- The soft surface on which a small mecanum wheel rolls, on dry classroom floors.
- Wheel: rolling radius 30.3 mm. Nine rollers, 40° apart; each axis passes 24.4 mm from the axle, at 45° to it.
- The wheel should roll without bumps where one roller hands over to the next.
- Inside: a PP core, 6.8 mm across in the middle, tapering straight to 5.2 mm at ±13.1 mm. Its ends take the thrust and must stay free.
- Room in the hub: radius 6.6 mm at 4.5 mm from the roller's middle, falling to 5.1 mm at the end faces, ±13.25 mm.
- Load: 10 N, anywhere along the roller, plus grip for 3.7 N along it.
- 720,000 pieces a year, which rules out gluing by hand.

The tread must grip, bond to the core and complete the wheel's circle. I mould TPE directly over the PP core. The two bond in the mould, and the core's double cone locks the tread lengthwise.

The middle diameter follows from the wheel: 2 × (30.3 − 24.4) = 11.8 mm. A straight cylinder would stand outside the circle toward its ends, because the slanted axis moves away from the axle there. The profile is therefore an arc that falls to 8.8 mm at the ends.

The length is 25.6 mm. At the handover, 20° from the roller's middle, the tread still reaches 30.29 mm, so the wheel drops by only about 0.01 mm.

The ends stop 0.3 mm short of the core's, which keeps soft material off the hub. Their edges are rounded by 0.6 mm. The TPE is 2.5 mm thick in the middle and about 1.8 mm at the ends.

CAD program (OpenSCAD, mm):

```openscad
// Roller tread. Its barrel follows the wheel's circle.

$fn = 96;

ROLLER_D = 11.8;
ROLLER_END_D = 8.8;
ROLLER_L = 25.6;
CORE_D = 6.8;
CORE_END_D = 5.2;
CORE_L = 26.2;
END_FILLET = 0.6;

end = ROLLER_L / 2;

// The barrel's arc, from its height over the chord between the ends
rise = (ROLLER_D - ROLLER_END_D) / 2;
barrel_r = (end * end + rise * rise) / (2 * rise);
barrel_x = ROLLER_D / 2 - barrel_r;

// The end fillets touch the barrel at this angle
fillet_z = end - END_FILLET;
fillet_x = barrel_x + sqrt(pow(barrel_r - END_FILLET, 2) - pow(fillet_z, 2));
fillet_a = asin(fillet_z / (barrel_r - END_FILLET));

function arc(centre, r, a0, a1, steps) =
    [for (i = [0 : steps])
        let (a = a0 + (a1 - a0) * i / steps)
        centre + r * [cos(a), sin(a)]];

// Revolves a section of (radius, z) about the z axis.
module turned(points) {
    rotate_extrude() polygon(points);
}

function barrel_section() =
    let (
        barrel_steps = 64,
        step = 2 * fillet_a / barrel_steps
    )
    concat(
        [[0, -end]],
        arc([fillet_x, -fillet_z], END_FILLET, -90, -fillet_a, 16),
        arc([barrel_x, 0], barrel_r, -fillet_a + step, fillet_a - step, barrel_steps - 2),
        arc([fillet_x, fillet_z], END_FILLET, fillet_a, 90, 16),
        [[0, end]]
    );

function core_section() = [
    [0, -CORE_L / 2],
    [CORE_END_D / 2, -CORE_L / 2],
    [CORE_D / 2, 0],
    [CORE_END_D / 2, CORE_L / 2],
    [0, CORE_L / 2]
];

module tread() {
    difference() {
        turned(barrel_section());
        turned(core_section());
    }
}

tread();
```
